- Gives the screws of a service door something firm to bite in, behind the opening in a robot's plastic body. 200 a year.
- Opening: 285 × 171 mm, in a flat ABS wall 4 mm thick. Positions are from its centre.
- Door: 284 × 170 × 5 mm, flush with the wall's outside, with M4 screws at (±135, ±55).
- An inner cover of 252 × 142 mm must pass through.
- Sensors 22 mm across sit in the wall 200 mm to each side, 35 mm lower.
- No screw heads may show on the wall.
- Temperatures run from -10 to 40 °C, and higher in the sun. The door is opened for service, by hand.

Threads in ABS would wear out with service, so the frame is S235, 3 mm thick, laser cut and zinc plated. Four M4 threads in it have about four turns each, enough for a door that carries only itself.

With no screws allowed in the wall, the frame is bonded behind it. Steel grows far less than ABS: over 40 K the difference at the frame's end, 154 mm out, is about 0.5 mm. A rigid glue line would crack. Foam tape 1 mm thick shears instead, and it also puts the frame's face where a 5 mm door lies flush.

The ring is 308 × 194 outside, which leaves 11.5 mm behind the wall for a 10 mm tape. Inside it is 260 × 146, so the cover passes and the door's edge has a 12 mm seat.

The part in FreeCAD (millimetres):

```python
"""Door frame. Bonded behind the door's opening."""

import FreeCAD as App
import Part
from FreeCAD import Vector

SIDES = (-1, 1)


def grid(x, y):
    return [(sx * x, sy * y) for sy in SIDES for sx in SIDES]


DOOR = (284, 170)
DOOR_LAP = 12
DOOR_FRAME_T = 3
DOOR_SCREWS = grid(135, 55)


def door_plate(grow=0):
    length, width = DOOR[0] + 2 * grow, DOOR[1] + 2 * grow
    plate = Part.makeBox(length, width, DOOR_FRAME_T, Vector(-length / 2, -width / 2, 0))
    corners = [e for e in plate.Edges if e.BoundBox.ZLength > DOOR_FRAME_T / 2]
    return plate.makeFillet(DOOR_LAP + 4 + grow, corners)


frame = door_plate(DOOR_LAP).cut(door_plate(-DOOR_LAP))

# Threads at their major diameter
for x, y in DOOR_SCREWS:
    frame = frame.cut(Part.makeCylinder(4 / 2, DOOR_FRAME_T, Vector(x, y, 0)))

result = frame
Part.show(result)
```
